The ankles of a patient rest on a small pad at the foot end of a treatment table. This is the stiff base of that pad. Positions count from the pad's centre, x along the table and y across it; heights count from the top of the bars that carry it.

- Two bars, 60 mm wide, run along x at y ±190, from x −46 to past the pad's other edge.
- M6 screws come up through the bars at x ±31, y ±190. They reach 18.5 mm above the bars.
- Foam is glued on top. A cover 1 mm thick is pulled over it, folded 14 mm under the base (15 mm in from the covered pad's edge) and stapled there.
- The covered pad measures 132 × 580 mm, with 18 mm corners.
- Someone may lean anywhere on it with 800 N.
- The pad must sit flat on the bars, without rocking on the folded cover.
- 60 a year, for a shop with one upholsterer.

Plywood takes staples and glue, and a router cuts it without tooling.

Leaning on the middle bends the board between the bars: 800 N × 380 mm / 4 = 76 Nm. At 130 × 18 mm the section modulus is 7,020 mm³, so the stress is about 11 MPa, low for plywood. A lean on the very end gives about the same. The 18 mm also gives full depth to drive-in T-nuts, whose barrels are nearly 11 mm long. They go into four 8 mm holes from above, so that the screws pull them tighter into the wood.

The outline is 1 mm smaller all round than the finished pad, which leaves room for the cover.

Underneath, a rebate 1 mm deep runs round the rim, 14.5 mm wide. The folded cover lies in it flush with the rest, so the bare middle of the board sits flat on the bars.

CAD program (CadQuery, mm):

```python
"""Ankle board."""

import cadquery as cq

GUIDE_Y = 190
ANKLE_SCREWS = (-955, -893)
VINYL = 1
WRAP = 15

ANKLE_X = -924
LENGTH, WIDTH, R, BOARD = 132, 580, 18, 18
SIDES = (-1, 1)  # near, far

ANKLE_NUTS = [(x, s * GUIDE_Y) for x in ANKLE_SCREWS for s in SIDES]


def plan(inset, r, z, thickness):
    """A slab of the pad's outline, with every side set in."""
    return (
        cq.Workplane("XY", origin=(0, 0, z))
        .rect(LENGTH - 2 * inset, WIDTH - 2 * inset)
        .extrude(thickness)
        .edges("|Z")
        .fillet(r)
    )


def make_ankle_board():
    """A pad's board, with a shallow rebate under its rim for the cover's wrap."""
    return (
        plan(VINYL, R - VINYL, VINYL, BOARD - VINYL)
        .union(plan(WRAP + 0.5, max(R - WRAP, 3), 0, VINYL))
        .faces(">Z")
        .workplane(origin=(0, 0, 0))
        .pushPoints([(x - ANKLE_X, y) for x, y in ANKLE_NUTS])
        .hole(8)
    )


result = make_ankle_board()
```
